Eight power modules of 13.5 kg stand in a rack in two rows of four, and three identical shelves carry and cap the rows. Each shelf spans the 444 mm between the rack's side plates, within a depth of 450 mm, and needs flat faces above and below for channel guides 89 mm wide and 420 mm long, centred 55 and 165 mm to both sides of the middle; the shelves' top faces lie 20, 344 and 668 mm above the deck, and a module's top comes to 301.5 mm above the shelf it stands on, so 22.5 mm remain up to the next top face. A full row weighs 530 N (4 x 13.5 x 9.81), modules slide in and out from the front, filtered outside air, damp in wet weather, passes through, and 500 chargers a year take 1500 shelves.

A row of modules puts 530 N on a span of 444 mm. A flat 2 mm sheet, supported at its ends, would sag by about 10 mm. With 20 mm flanges folded down at front and rear the same sheet sags by about 0.3 mm, so the shelf is a shallow tray turned upside down, laser cut and folded from galvanised sheet.

The flanges can't be much deeper: modules slide in beneath them with 2.5 mm to spare. On the lowest shelf they stand on the deck and set the top face at its 20 mm. The two side flanges lie against the rack's side plates and are spot welded to them. Under the two upper shelves the outer guides leave only 10.5 mm beside these flanges, so the inner electrode there must be a flat one, at most 10 mm thick.

The tray is 444 x 430 mm, 20 mm less than the rack's depth. Between the bends the underside still has 422 mm of flat sheet, enough for the 420 mm guides. There are no holes, because the guides are spot welded on, and the zinc of the sheet is protection enough out of the rain.

CAD program (OpenSCAD, mm):

```openscad
// Rack shelf, drawn upside down: its top face lies on z = 0, and the flanges point up.

$fn = 96;

SHEET = 2;
SHELF_FLANGE = 20;
RACK_HALF = 222;
RACK_L = 450;

function arc(r, centre, from, to, steps = $fn / 4) =
    [for (i = [0 : steps]) let (a = from + (to - from) * i / steps)
        centre + r * [cos(a), sin(a)]];

// Section of a folded side: x points outwards from the edge of the base, y up.
// The inside radius is t; the flat end reaches into the base.
module folded(t, height) {
    polygon(concat(
        [[-t, 0]],
        arc(2 * t, [0, 2 * t], -90, 0),
        [[2 * t, height], [t, height]],
        arc(t, [0, 2 * t], 0, -90),
        [[-t, t]]
    ));
}

// One side along x, at the +y edge of the base and folded up towards +z, for a base edge of the given length.
module side(edge, t, height) {
    bend = edge - t / 2;
    rim = edge + 2 * (t - 0.2);

    rotate([90, 0, 90]) {
        linear_extrude(bend, center = true)
            folded(t, height);

        // neighbouring sides close up above the corner's relief
        linear_extrude(rim, center = true)
            translate([t, 3 * t])
                square([t, height - 3 * t]);
    }
}

// A tray on z = 0 with the outside sizes given, its sides folded up at an inside radius of t.
module pan(w, h, t, height) {
    base = [w - 4 * t, h - 4 * t];

    translate([-base.x / 2, -base.y / 2, 0])
        cube([base.x, base.y, t]);

    for (turn = [0, 180]) {
        rotate([0, 0, turn])
            translate([0, base.y / 2, 0])
                side(base.x, t, height);
        rotate([0, 0, turn + 90])
            translate([0, base.x / 2, 0])
                side(base.y, t, height);
    }
}

pan(2 * RACK_HALF, RACK_L - 20, SHEET, SHELF_FLANGE);
```
